- Keeps dust and plastic crumbs out of the upper bearing of an upright stepper motor in a 3D printer.
- The motor's shaft is a lead screw, 8 mm outside, four starts, 320 long. The thread stops 8 above the motor's face; the shank below it is plain, also 8 across. Its upper end is free when the cap goes on.
- From the motor's face: a round pilot, 22 across, stands 2 high. It lies in a 22.4 hole of a bracket 5 thick.
- A guide rod of 8 stands 17 from the screw's axis.
- The screw turns at up to 1.5 turns a second; nothing may rub on the motor.
- 60,000 a year, two per printer.

A cap fixed to the bracket would need a running gap round the screw, exactly where dust falls in. This one is fixed to the screw and turns with it, so the open gap moves out to the rim.

It is a disc 19 across and 4 thick. In the 22.4 hole that leaves 1.7 all round, enough for a screw that runs slightly out of true. It is set 0.5 above the pilot.

The bore is 7.95, a shade under the screw's 8 mm crests. The cap is wound down from the top, and the thread bites into the ABS on the way. Seated, the cap's top lies 6.5 above the motor's face, 1.5 below the end of the thread, so a tube slipped over the screw pushes it the last 1.5, until its top stands 1.5 above the bracket. There the plain shank holds it by a press of 0.05 on the diameter, with no set screw; the cap weighs only about 1 g. A 0.5 chamfer underneath starts it on the thread; the top edge is bevelled by 2.

It prints with the bore upright, so the bore comes out round. It is then reamed to 7.95: a printed bore strays by about 0.1, twice the press, and a loose cap would drop on the pilot and rub.

The model, in FreeCAD:

```python
"""Screw cap. Keeps dust out of a Z motor's bearing. It is wound down the screw and pressed on the plain shank below the thread.
From the middle of its underside, which lies 2.5 above the motor's face."""

import FreeCAD as App
import Part
from FreeCAD import Vector

LEAD_IN = 0.5
ROD_SEAT = 7.95
CAP_D, CAP_H = 19, 4
Z = Vector(0, 0, 1)


def bore(shape, point, way, d, depth, lead=0):
    """A hole from its mouth along way, with a lead-in chamfer if one is given."""
    shape = shape.cut(Part.makeCylinder(d / 2, depth, point, way))
    if lead:
        shape = shape.cut(Part.makeCone(d / 2 + lead, d / 2, lead, point, way))
    return shape


cap = Part.makeCylinder(CAP_D / 2, CAP_H)
cap = cap.makeChamfer(2, [e for e in cap.Edges if e.CenterOfMass.z > CAP_H - 0.01])
cap = bore(cap, Vector(0, 0, 0), Z, ROD_SEAT, CAP_H, LEAD_IN)

result = cap
Part.show(result)
```
